A bench instrument has a tubular case closed at each end by a 1 mm panel. Design the frame that covers the cut end and clamps the panel; the same part must serve front and rear.

1. The case end is 96 × 133 mm, with corner radii of 9 mm at the top and 4 mm at the bottom. A groove 2.8 mm deep runs along each side, 32 mm above the middle, with 20° flanks, its bottom rounded to a radius of 29 mm and its edges to 8 mm.
2. The panel has the same outline, 0.2 mm smaller all round.
3. Four M3 × 12 pan-head screws (head 5.6 mm across, 2.4 high) pass through frame and panel at x ±43.8, y +60.2 and −61.8 from the middle. At least 8 mm must reach the case's threads, and no head may stand proud.
4. Controls and vents need a clear field of 76 × 113 mm.
5. Mains parts lie behind the panel, so the material must be flame retardant.
6. 100,000 a year, two per instrument.

At 100,000 a year a moulding pays, in flame-retardant ABS. The outline is symmetrical left to right, so the part fits either end.

A skirt 6 mm deep and 1.4 mm thick hides the sawn edge, with about 0.5 mm of room round the case. The frame stands 4 mm in front of the panel but is hollow behind, with a 1.7 mm face, to keep the walls even and avoid sink marks. Its inner rim and four screw bosses reach back to the panel and clamp it.

Counterbores 8 mm wide and 2.5 mm deep sink the screw heads. The 1.5 mm floor below them leaves 12 − 1.5 − 1 = 9.5 mm of screw for the case.

The opening is 81.5 × 116.5 mm, with a 3 mm bevel that eases a finger's way to controls near the edge. The sides have 1° of draft.

The part in FreeCAD (millimetres):

```python
"""Bezel."""

from math import cos, radians, sin, tan

import FreeCAD as App
import Part
from FreeCAD import Vector

WIDTH, HEIGHT = 100, 137
TOP_R, BOTTOM_R = 11, 6
GROOVE_Y, GROOVE_APEX, GROOVE_FLANK, GROOVE_R, GROOVE_BLEND = 32, 4.5, 20, 27, 10
CORNERS = [(x, y) for x in (-43.8, 43.8) for y in (60.2, -61.8)]
DRAFT = 1
M3_CLEAR = 3.6
BEZEL_FACE, BEZEL_SKIRT, BEZEL_EDGE = 4, 6, 1.2
BEZEL_WALL, SKIRT_WALL = 1.7, 1.4
OPENING, OPENING_R, BEVEL = (81.5, 116.5), 7, 3
BORE_D, BORE_FLOOR, BOSS_D = 8, 1.5, 10.4


def outline(inset):
    """Corners (x, y, radius) of the housing's section, so far inside the bezel's edge."""
    x, y, a = WIDTH / 2 - inset, HEIGHT / 2 - inset, radians(GROOVE_FLANK)
    deep = GROOVE_APEX + inset / cos(a) - inset
    half = deep / tan(a)
    right = [(x, -y, BOTTOM_R - inset), (x, GROOVE_Y - half, GROOVE_BLEND - inset), (x - deep, GROOVE_Y, GROOVE_R + inset),
             (x, GROOVE_Y + half, GROOVE_BLEND - inset), (x, y, TOP_R - inset)]
    return right + [(-x, y, r) for x, y, r in reversed(right)]


def rounded(corners):
    points = [Vector(x, y, 0) for x, y, r in corners]
    arcs = []
    for i, (x, y, r) in enumerate(corners):
        corner = points[i]
        back = (points[i - 1] - corner).normalize()
        ahead = (points[(i + 1) % len(points)] - corner).normalize()
        half = back.getAngle(ahead) / 2
        middle = (back + ahead).normalize()
        arcs.append((
            corner + back * (r / tan(half)),
            corner + middle * (r / sin(half) - r),
            corner + ahead * (r / tan(half)),
        ))
    edges = []
    for arc, following in zip(arcs, arcs[1:] + arcs[:1]):
        edges.append(Part.Arc(*arc).toShape())
        edges.append(Part.LineSegment(arc[2], following[0]).toShape())
    return Part.Wire(edges)


def opening(more):
    x, y, r = OPENING[0] / 2 + more, OPENING[1] / 2 + more, OPENING_R + more
    return rounded([(x, -y, r), (x, y, r), (-x, y, r), (-x, -y, r)])


def loft(bottom, top, start, stop):
    wires = [bottom.translated(Vector(0, 0, start)), top.translated(Vector(0, 0, stop))]
    return Part.makeLoft(wires, True, True)


def drafted(inset, start, stop, angle):
    """The housing's section drawn from one height to another, narrowing by the angle."""
    bottom = rounded(outline(inset))
    top = rounded(outline(inset + (stop - start) * tan(radians(angle))))
    return loft(bottom, top, start, stop)


def outward(shape, x, y):
    """At a corner screw, x pointing into the corner."""
    angle = (0 if x > 0 else 180) + (45 if x * y > 0 else -45)
    return shape.rotated(Vector(0, 0, 0), Vector(0, 0, 1), angle).translated(Vector(x, y, 0))


def face_edges(shape):
    """Edges lying in the bezel's front face."""
    return [e for e in shape.Edges if e.BoundBox.ZMin > BEZEL_FACE - 0.1]


hollow = drafted(SKIRT_WALL, -BEZEL_SKIRT, BEZEL_FACE - BEZEL_WALL, DRAFT).cut(
    loft(opening(BEZEL_WALL - 0.3), opening(BEZEL_WALL + BEVEL), 0, BEZEL_FACE)
)
# screw bosses, joined to the skirt
boss = Part.makeCylinder(BOSS_D / 2, BEZEL_FACE).fuse(
    Part.makeBox(BOSS_D, BOSS_D, BEZEL_FACE, Vector(0, -BOSS_D / 2, 0))
).removeSplitter()
for x, y in CORNERS:
    hollow = hollow.cut(outward(boss, x, y))

bezel = drafted(0, -BEZEL_SKIRT, BEZEL_FACE, DRAFT)
bezel = bezel.makeFillet(BEZEL_EDGE, face_edges(bezel))
bezel = bezel.cut(hollow)
bezel = bezel.cut(Part.Face(opening(0)).extrude(Vector(0, 0, BEZEL_FACE))).removeSplitter()

rim = [
    e for e in face_edges(bezel)
    if abs(e.CenterOfMass.x) < OPENING[0] / 2 + 0.5 and abs(e.CenterOfMass.y) < OPENING[1] / 2 + 0.5
]
bezel = bezel.makeChamfer(BEVEL, rim)

for x, y in CORNERS:
    bezel = bezel.cut(Part.makeCylinder(M3_CLEAR / 2, BEZEL_FACE, Vector(x, y, 0)))
    bezel = bezel.cut(Part.makeCylinder(BORE_D / 2, BEZEL_FACE - BORE_FLOOR, Vector(x, y, BORE_FLOOR)))

result = bezel.removeSplitter()
Part.show(result)
```
